- Holds a toy water cannon beside a robot's head. This half faces the head; an outer half closes it round the barrel.
- Datum: the barrel's pivot axis at the joint plane; x toward the head, y rearward, z up.
- Barrel: flat sides at x ±8. It tilts from level to 50° and must hold its aim.
- Outer half: a 5 mm post on the axis, through the barrel to x 7.6, and a second post of 5.4 mm at y -2.5, z -17, to x 1.4. Both take 2.6 x 8 mm screws from this side.
- Shoulder: a socket of 5.7 x 14.2 mm (x, y), centred on x 10.75, y -4, from z -28.5 down to -40. A 2.6 mm screw enters from behind at z -34.
- The turning head sweeps to x 12 near z -14.
- A 4 mm hose enters from behind.
- Load: 20 N sideways at the barrel's mouth, 60 mm ahead of the pivot and 3 mm below it when level.
- 100,000 a year.

The sideways push decides this part. With the barrel at 50° its mouth is 72.5 mm above the shoulder: 20 x 72.5 = 1,450 N mm. A solid tenon of 5.5 x 14 mm fills the socket with 0.1 mm to each side and bends with 1,450 / 70.6 = 21 MPa. The mouth is also 37 mm ahead of the tenon, so the push twists it with 20 x 37 = 740 N mm: 740 / 110 = 7 MPa of shear. Together that is √(21² + 3 x 7²) = 24 MPa, a little over half of what ABS stands. The tenon runs on up the cheek as a tapering buttress.

The cheek is solid from x 8.3 to 11.5, thick for the same push and still clear of the head. A 10 mm pad at x 8 bears on the barrel. The post ends 0.4 mm short of it, so the pivot's screw squeezes the barrel and holds its aim.

The rest is a moulded shell of 1.6 mm, drawn along x. Only the tenon's screw hole can't be drawn that way, and a slide forms it.

CAD program (CadQuery, mm):

```python
"""Bracket inner."""

import math
import cadquery as cq

THIN = 1.6
DRAFT, CORE_DRAFT, PIN_DRAFT = 1.5, 0.7, 0.6
PLAY, GAP, FAR = 0.2, 0.1, 45
PILOT = 2.1
CLEAR = 2.9
POST_D, WELL_D, TUBE_D = 5.4, 5.4, 8.2
FLOOR, SPIGOT = 1.6, 1.4
SEAT = SPIGOT + FLOOR


def toward(at, distance, degrees):
    return at[0] + distance * math.cos(math.radians(degrees)), at[1] + distance * math.sin(math.radians(degrees))


HOSE_D = 4
CANNON, ELEVATION, ELEVATION_RANGE = (-40.6, 4, 286.5), 28, (0, 50)
# z, and the two edges in y
BRACKET_SIDE = [(-28.3, -19, 5), (-25, -19, 5.5), (-22.8, -17, 6.5),
                (-18.8, -10.5, 9.5), (-15.5, -9, 11.5), (-12, -9, 12.5),
                (-7, -9, 13), (-2, -10.5, 13), (3, -10.5, 12), (7.5, -8.5, 9), (10.4, -4.5, 5)]
BREECH, BREECH_X = [(7, -10.5), (17.5, -10.5), (19.5, -8.5), (19.5, -0.5), (15.5, 3.5), (7, 3.5)], 6.5
BREECH_PAD = [(15.4, 2.6), (18.6, -0.6), (19.5, 0.3), (16.3, 3.5)]
BRACKET_X, BARREL_X, BRACKET_SCREW = 10.8, 8, (-2.5, -17)
SOFT, BEVELS, BRACKET_TOP = 0.1, (0.1, 0.16, 0.8, 0.65), BRACKET_X + 0.7
HOSE_Z = -6
TENON_X, TENON_W, TENON_END = (-32.6, -27.1), 14, 246.5
TENON_SCREW = (-29.85, 252.5)


def eased(rows, count):
    """Rows at even steps along the smooth line that the given rows steer."""
    for _ in range(4):
        cuts = [[u + f * (v - u) for u, v in zip(a, b)] for a, b in zip(rows, rows[1:]) for f in (0.25, 0.75)]
        rows = [rows[0], *cuts[1:-1], rows[-1]]
    run = [0]
    for a, b in zip(rows, rows[1:]):
        run.append(run[-1] + math.dist(a, b))
    out = []
    for s in (run[-1] * i / (count - 1) for i in range(count)):
        k = max(k for k in range(len(rows) - 1) if run[k] <= s)
        out.append([u + (s - run[k]) / (run[k + 1] - run[k]) * (v - u) for u, v in zip(rows[k], rows[k + 1])])
    return out


def edge_at(fine, column, way, at, grow):
    """One edge of the outline at a place, moved in by -grow square to itself."""
    reach = []
    for a, b in zip(fine, fine[1:]):
        slope = (b[column] - a[column]) / (b[0] - a[0])
        foot = min(max(at + grow * way * slope / math.hypot(1, slope), a[0]), b[0])
        if abs(foot - at) <= abs(grow) + 1e-9:
            reach.append(way * (a[column] + slope * (foot - a[0])) - math.sqrt(max(grow ** 2 - (foot - at) ** 2, 0)))
    return way * min(reach)


def section(poles):
    """A closed wire: a curve that rounds the corners of its poles with parabolas, and a straight base."""
    joints = [poles[0], *((a + b) * 0.5 for a, b in zip(poles[1:-1], poles[2:-1])), poles[-1]]
    arcs = [cq.Edge.makeBezier([a, b, c]) for a, b, c in zip(joints, poles[1:-1], joints[1:])]
    base = cq.Edge.makeLine(poles[0], poles[-1])
    # clean joins the parabolas into a single edge
    face = cq.Face.makeFromWires(cq.Wire.assembleEdges([*arcs, base])).clean()
    curves = [e for e in face.Edges() if e.geomType() != "LINE"]
    return cq.Wire.assembleEdges([base, *curves])


def skin(grow=0.0):
    """The sculpted body, shrunk by -grow. It runs 1 beyond its parting plane."""
    rows = BRACKET_SIDE
    fine, lean, wires = eased(rows, 120), math.tan(math.radians(DRAFT)), []
    first, last = rows[0][0] - grow, rows[-1][0] + grow
    c0, c1, s0, s1 = BEVELS
    h = BRACKET_TOP + grow
    for at, y0, y1 in eased(rows, 3 * len(rows) - 3):
        share = (at - rows[0][0]) / (rows[-1][0] - rows[0][0])
        at = first + share * (last - first)
        u0, u1 = edge_at(fine, 1, -1, at, grow), edge_at(fine, 2, 1, at, grow)
        runs, feet = [], []
        for c, s, moved in ((c0, s0, y0 - u0), (c1, s1, u1 - y1)):
            run, rise = c * (y1 - y0), (1 - s) * BRACKET_TOP
            half = math.atan2(rise, run) / 2
            runs.append(max(run + moved * (1 - math.tan(half)), 0.3))
            feet.append(min(max(h - rise - grow * (1 - math.tan(math.pi / 4 - half)), 0.15 * h), h - 0.3))
        fit = min(1, 0.92 * (u1 - u0) / sum(runs))
        corners = [(u0 - lean, -1), (u0 + lean * feet[0], feet[0]), (u0 + fit * runs[0], h),
                   (u1 - fit * runs[1], h), (u1 - lean * feet[1], feet[1]), (u1 + lean, -1)]
        poles = [(a[0] + f * (b[0] - a[0]), a[1] + f * (b[1] - a[1]))
                 for a, b in zip(corners, corners[1:]) for f in (SOFT, 1 - SOFT)]
        poles = [cq.Vector(w, u, at + lean * (1 - 2 * share) * w) for u, w in (corners[0], *poles[1:-1], corners[-1])]
        wires.append(section(poles))
    return cq.Workplane(obj=cq.Solid.makeLoft(wires))


def rod(start, end, d, draft=0.0):
    """A round boss or core pin, d across at start and widening toward end by its draft."""
    start, way = cq.Vector(*start), cq.Vector(*end) - cq.Vector(*start)
    length = way.Length
    if draft:
        solid = cq.Solid.makeCone(d / 2, d / 2 + length * math.tan(math.radians(draft)), length, start, way)
    else:
        solid = cq.Solid.makeCylinder(d / 2, length, start, way)
    return cq.Workplane(obj=solid)


def prism(start, end, points, draft=0.0, grow=0.0):
    """An outline in y and z, grown all round by grow, extruded along x; it narrows toward end by its draft."""
    sketch = cq.Workplane("YZ", origin=(start, 0, 0)).polyline(points).close()
    if grow:
        sketch = sketch.offset2D(grow, "intersection")
    return sketch.extrude(end - start, taper=draft)


def beyond(x):
    """All the room past x."""
    return cq.Workplane("YZ", origin=(x, 0, 0)).rect(2 * FAR, 2 * FAR).extrude(FAR)


def screw_well(at, seat=SEAT):
    return rod((seat, *at), (FAR, *at), WELL_D, CORE_DRAFT).union(rod((seat - SEAT - 1, *at), (seat + 1, *at), CLEAR))


def tenon():
    """It runs on up the bracket's cheek as a buttress."""
    (near, far), w = (x - CANNON[0] for x in TENON_X), TENON_W / 2
    y, end = -CANNON[1], TENON_END - CANNON[2]
    side = [(near, end), (far, end), (far, -26), (BRACKET_X, -16), (near, -16)]
    block = prism(near, FAR, [(y - w, end), (y + w, end), (y + w, -14), (y - w + 5, -14), (y - w, -23)], draft=CORE_DRAFT)
    return block.intersect(cq.Workplane("XZ").polyline(side).close().extrude(FAR, both=True))


body = (
    skin().intersect(beyond(0))
    .union(prism(0, BREECH_X, BREECH, draft=DRAFT))
    .union(prism(0, 4, BREECH_PAD, draft=DRAFT))
    .union(tenon())
)

# the hollow, which leaves the screw's boss standing
hollow = (
    skin(-THIN)
    .union(prism(-1, BREECH_X - THIN, BREECH, draft=DRAFT, grow=-THIN))
    .cut(beyond(BARREL_X + 0.3))  # thick, for a push at the nozzle
    .cut(rod((0, *BRACKET_SCREW), (FAR, *BRACKET_SCREW), TUBE_D, CORE_DRAFT))
)
body = body.cut(hollow)

# The barrel's mouth, whose edges stop it, and the hole for the hose.
high = ELEVATION_RANGE[1]
top = toward((0, 0), 4.55, 90 - high)
mouth = [top, toward(top, 30, 180 - high), (-30, 30), (-30, -11.5), (0, -11.5)]
body = (
    body.cut(prism(-2, BARREL_X + 0.3, mouth, draft=CORE_DRAFT, grow=0.05))
    .cut(rod((0, 5, HOSE_Z), (0, 30, HOSE_Z), HOSE_D + 1).rotate((0, 0, 0), (1, 0, 0), -ELEVATION))
)

# the pivot's boss and screw well, and the tenon's pilot hole
pilot_x, pilot_z = TENON_SCREW[0] - CANNON[0], TENON_SCREW[1] - CANNON[2]
body = (
    body.union(rod((BARREL_X, 0, 0), (BRACKET_X - 1, 0, 0), 10, DRAFT))
    .cut(rod((pilot_x, TENON_W / 2 - CANNON[1] + GAP, pilot_z), (pilot_x, -CANNON[1] - 0.5, pilot_z), PILOT, -PIN_DRAFT))
    .cut(screw_well((0, 0), BARREL_X + FLOOR))
)

# The post's spigot stands in a socket of the tube, and locates the halves.
result = (
    body.cut(screw_well(BRACKET_SCREW))
    .cut(rod((SPIGOT, *BRACKET_SCREW), (-1, *BRACKET_SCREW), POST_D + PLAY, 3))
)
```
